A rod clamp sits at the front of a drill rig's bed. This part carries it on the bed's two rails. Distances are from the bed's rear pivot.

- The rails are 80 mm wide, centred 190 mm either side of the middle, and end at 2,300 mm. Each has M16 threads at 1,946, 2,085 and 2,268 mm.
- Four lugs, 25 mm thick and 80 mm long, are welded on top. They are centred at 1,997 and 2,175 mm, with their outer faces 230 mm from the middle.
- The clamp's lowest point is 22.5 mm above the rails.
- The carriage comes forward to 1,760 mm.
- Pulling against the shut clamp loads it with 155 kN rearward, 285 mm above the rails.
- It must unbolt for repairs underground.
- 120 a year.

Pulling on the shut clamp tips it backward with 155 × 0.285 = 44 kN m. About the plate's rear edge, that lifts the plate at each front screw with about 53 kN. The lugs' middles lie 27.5 mm outside the screws, so the plate also pries on the rails' inner edges, 40 mm inside them, and each front screw is drawn with up to 53 × 67.5 / 40 = 89 kN. The screws must therefore be of class 10.9, tightened to about 115 kN.

The screws alone don't hold the shear. By friction the six hold about 6 × 115 × 0.15 = 104 kN of the 155 kN, so without dowels the plate would slide in its clearance holes until a few screws took the load. It therefore has two reamed holes for hardened 20 mm dowels, 1,997 mm from the pivot and 180 mm either side of the middle. They are reamed through the plate and 20 mm into the rails once the clamp has been lined up and lifted off again; the rails' designer is asked to allow one such hole in each rail. The dowels are pressed into the rails, and the plate's holes are then reamed out to 20.03 mm, so that the plate still lifts off. At 40 mm long the dowels end flush with the plate, clear of the clamp. Each takes 78 kN, or 250 MPa of shear.

The rear lugs press down on the rails, but the front ones pull up, and bend the plate between their front ends and the front screws, 53 mm ahead. That makes 53 kN × 53 mm = 2.8 kN m on a strip some 93 mm wide. Across the bed it is half as much. In S355 the plate's surface would yield at 93 × 20² / 6 × 345 MPa = 2.1 kN m, so a full pull would bend it for good. It can't be much thicker, as a flat plate of 20 mm leaves only 2.5 mm under the clamp. It is therefore of S690, which yields at 4.3 kN m, 1.5 times the load. The lugs are welded to it with preheat and low-hydrogen filler, as this steel can crack beside a cold weld. It is laser-cut, and the screw holes are drilled.

It is 460 mm wide, flush with the rails' outer edges and the lugs' outer faces. Its 370 mm length runs from 1,925 to 2,295 mm, which covers all the screws and stays on the rails. A longer rear end would help against tipping, but this one already keeps 165 mm from the carriage.

The six 17.5 mm holes are medium clearance for M16, as rails and plate are drilled separately.

The part in build123d (millimetres):

```python
"""Clamp base, of steel S690. x runs forward along the bed from the plate's middle, 2,110 mm from the rear pivot; z = 0 on the rails."""

from build123d import *

CLEAR = {8: 9, 10: 11, 12: 13.5, 16: 17.5, 20: 22, 24: 26, 30: 33}  # ISO 273 medium holes
RAIL_V = 190
CLAMP_T = 25
CLAMP_PLATE_V = 205
CLAMP_BASE_U = (1925, 2295)
CLAMP_SCREW_U = (1946, 2085, 2268)
DOWEL_AT, DOWEL_D, DOWEL_PLAY = (1997, 180), 20, 0.03  # the dowels are pressed into the rails, and the plate lifts off them
UP = (Align.CENTER, Align.CENTER, Align.MIN)
SIDES = (-1, 1)


def plate(length, width, thickness, holes=(), diameter=0):
    """A rectangular plate or bar, standing on z = 0."""
    with BuildPart() as part:
        Box(length, width, thickness, align=UP)
        if holes:
            with Locations(*holes):
                Hole(diameter / 2)
    return part.part


CLAMP_BASE_T = 20

middle = sum(CLAMP_BASE_U) / 2

with BuildPart() as base:
    add(plate(CLAMP_BASE_U[1] - CLAMP_BASE_U[0], 2 * (CLAMP_PLATE_V + CLAMP_T), CLAMP_BASE_T, [(u - middle, side * RAIL_V) for u in CLAMP_SCREW_U for side in SIDES], CLEAR[16]))
    with Locations(*[(DOWEL_AT[0] - middle, side * DOWEL_AT[1]) for side in SIDES]):
        Hole((DOWEL_D + DOWEL_PLAY) / 2)  # reamed in place with the rails to a press fit, then out to this size in the plate alone

result = base.part
```
